Beside an oven's 250 °C chamber a sheet-steel wall closes off the bay for electrics, and this part keeps the heat from that wall. The space between wall and lagged chamber is 40 mm; the chamber is slid in from the rear past this part and needs 5 mm of it. Measured from the cabinet's rear face and from the space's lower edge, the room runs from 7 to 615 mm deep and is 642 high. Leads and tubes cross it at (62, 27.5), (62, 372), (82, 185), (417, 583) and (68, 538). The first four end in wall grommets that stand 3 mm into the space, 22 mm across; the tube at the last place is 14 mm thick and moves 2.7. One more bundle, 9 mm thick, slants from depth 62 at the chamber's side to 42 at the wall, at height 602.5, and ends there in a grommet of the same size. Yearly number: 600.

Of the 40 mm, 5 belong to the moving chamber, so the slab is 35 thick. Soft wool would sag into the chamber's path; a rigid fibre board keeps its face flat and can be glued to the wall on its cold side.

The board measures 606 × 641 and fills the room with a little play. Five 30 mm holes pass the leads and the tube. That size clears the 22 mm grommets by 4 all round and leaves the tube 8 at rest and 5.3 when it has moved. A single drill size also keeps the routing simple.

The slanting bundle gets a slot 50 long and 30 high, its end centres at depths 42 and 62. A round 30 mm hole would be too narrow for the slant.

Routing suits the material: no tool to buy, and holes can be cut through in the same clamping as the outline.

The part in OpenSCAD (millimetres):

```openscad
// Bay side insulation. The origin is the middle of the face toward the chamber,
// 311 from the cabinet's rear face and 320.5 above the space's lower edge;
// x runs to the front, y up and z to the wall.
// The constants count depths from the rear face and heights from the floor, 112 under the space's lower edge.

$fn = 96;

HEIGHT = 674;
BOTTOM = 82;  // the castors' height
TOP = BOTTOM + HEIGHT;
SHEET = 1.5;
SILL = 30;  // the base's side flanges
AXIS_Z = 427;
CHAMBER_D = 546;
CHAMBER_H = 520;
WALL = 4;
OUTER_H = CHAMBER_H + 2 * WALL;
SEAL_Y = 638;  // the plane in which the pane meets the gasket
BACK_Y = SEAL_Y - CHAMBER_D;
BEHIND_Y = BACK_Y - WALL;
RIM_T = 10;
CROWN_H = 6;
RIM_Y = SEAL_Y - CROWN_H - RIM_T;
SHELL_L = RIM_Y - BACK_Y;
HEATER_Y = BACK_Y + SHELL_L / 2;
POCKET_D = 8;
POCKET_V = 60;
BULB_Y = HEATER_Y + POCKET_V;
BULB_Z = AXIS_Z + OUTER_H / 2 + POCKET_D / 2;
PROBE_Z = 484;
BOND_WAY = [82, 297];
BAY_LAGGING = 35;
LEAD_WAY = 30;
LAGGING_Y = 8;
LAGGING_L = 606;  // the board ends at a depth of 614, 1 short of the room's end
EAR_OUT = 12;
P_CLIP_REACH = 11.5;
REAR_WAY_Y = 62;
UPPER_WAY_Y = 42;
CHASE_V = OUTER_H / 2 + EAR_OUT + P_CLIP_REACH;
MANIFOLD_Y = BEHIND_Y - 20;
MANIFOLD_Z = 650;  // the outlet lies above the highest shelf

SIDE_LAGGING_H = TOP - 2 * SHEET - BOTTOM - SILL;
LAGGING_MID = [LAGGING_Y + LAGGING_L / 2, BOTTOM + SILL + SIDE_LAGGING_H / 2];

// lower heater lead, probe, earth, capillary, outlet
ways = [
    [REAR_WAY_Y, AXIS_Z - CHASE_V],
    [REAR_WAY_Y, PROBE_Z],
    BOND_WAY,
    [BULB_Y, BULB_Z],
    [MANIFOLD_Y, MANIFOLD_Z]
];

module slab() {
    linear_extrude(BAY_LAGGING)
        difference() {
            square([LAGGING_L, SIDE_LAGGING_H], center = true);
            translate(-LAGGING_MID) {
                for (p = ways)
                    translate(p) circle(d = LEAD_WAY);
                // the upper leads cross it at a slant
                hull()
                    for (y = [UPPER_WAY_Y, REAR_WAY_Y])
                        translate([y, AXIS_Z + CHASE_V]) circle(d = LEAD_WAY);
            }
        }
}

slab();
```
